Our sample racks sit in two horizontal plates below a beam. Each plate hangs on two of the pieces you are to design, 137 mm apart.

Datum: the piece's vertical middle line.
- Above: a clamp plate 12 mm thick, with two countersunk M6x25 screws, 15 mm ahead of and behind the line.
- Below, 358 mm lower: the rack plate, 15 mm thick, with the same screws at the same places.
- The rack plate reaches 378 mm ahead of the line and, sideways, 16.5 mm past the outer hanger's line.

A user may lean on the front corner of the rack plate with 200 N. One hanger then takes 224 N at that distance. The racks must stay level enough for a gripper to find 5 mm tubes. 600 a year, in a laboratory.

The load hangs far in front, so the piece is mainly bent from front to back: 224 N × 0.378 m = 85 N m, the same over its whole length. That calls for a section deep in that direction and narrow across.

I extrude a hollow profile in 6063-T6, 70 by 25 mm, with 8 mm end walls and 3 mm sides. Stress is only about 6 MPa. The lean it adds lowers the rack plate's front by under 0.5 mm.

Two round ports run through the profile at the screws' places, tied to the sides by webs. They only need tapping M6, 16 mm deep, at each end, so no brackets are welded or screwed on. The front lower screw sees about 1.6 kN.

Both ends are milled square after sawing, since their angle is multiplied at the plate's front.

The part in FreeCAD (millimetres):

```python
"""Hanger."""

import FreeCAD as App
import Part
from FreeCAD import Vector

TAP_DRILL = {2.5: 2.05, 3: 2.5, 4: 3.3, 5: 4.2, 6: 5, 8: 6.8}
BEAM_Z = 695
RIB_H = 7
POST_W = 25
POST_D = 70
POST_SIDE, POST_END, POST_PORT, POST_TAP = 3, 8, 15, 16  # walls, ports from the middle, their thread depth
CLAMP_T = 12
POST_TOP = BEAM_Z - RIB_H - CLAMP_T
HOLDER_TOP = 318


def centred(size, radius, length):
    """A bar along Z, centred in x and y, with rounded long edges."""
    bar = Part.makeBox(size[0], size[1], length, Vector(-size[0] / 2, -size[1] / 2, 0))
    corners = [e for e in bar.Edges if abs(e.CenterOfMass.z - length / 2) < 1e-6]
    return bar.makeFillet(radius, corners)


length = POST_TOP - HOLDER_TOP

hanger = centred((POST_W, POST_D), 2, length)
hanger = hanger.cut(centred((POST_W - 2 * POST_SIDE, POST_D - 2 * POST_END), 2, length))

# webs with the screw ports, the webs ending inside the side walls
web_w = POST_W - POST_SIDE
ports = []
holes = []
for y in (-POST_PORT, POST_PORT):
    ports.append(Part.makeBox(web_w, POST_SIDE, length, Vector(-web_w / 2, y - POST_SIDE / 2, 0)))
    ports.append(Part.makeCylinder(6, length, Vector(0, y, 0)))
    holes.append(Part.makeCylinder(TAP_DRILL[6] / 2, length, Vector(0, y, 0)))
    # M6 threads at both ends
    holes.append(Part.makeCylinder(6 / 2, POST_TAP, Vector(0, y, 0)))
    holes.append(Part.makeCylinder(6 / 2, POST_TAP, Vector(0, y, length - POST_TAP)))

hanger = hanger.multiFuse(ports).removeSplitter()
for hole in holes:
    hanger = hanger.cut(hole)

result = hanger.removeSplitter()
Part.show(result)
```
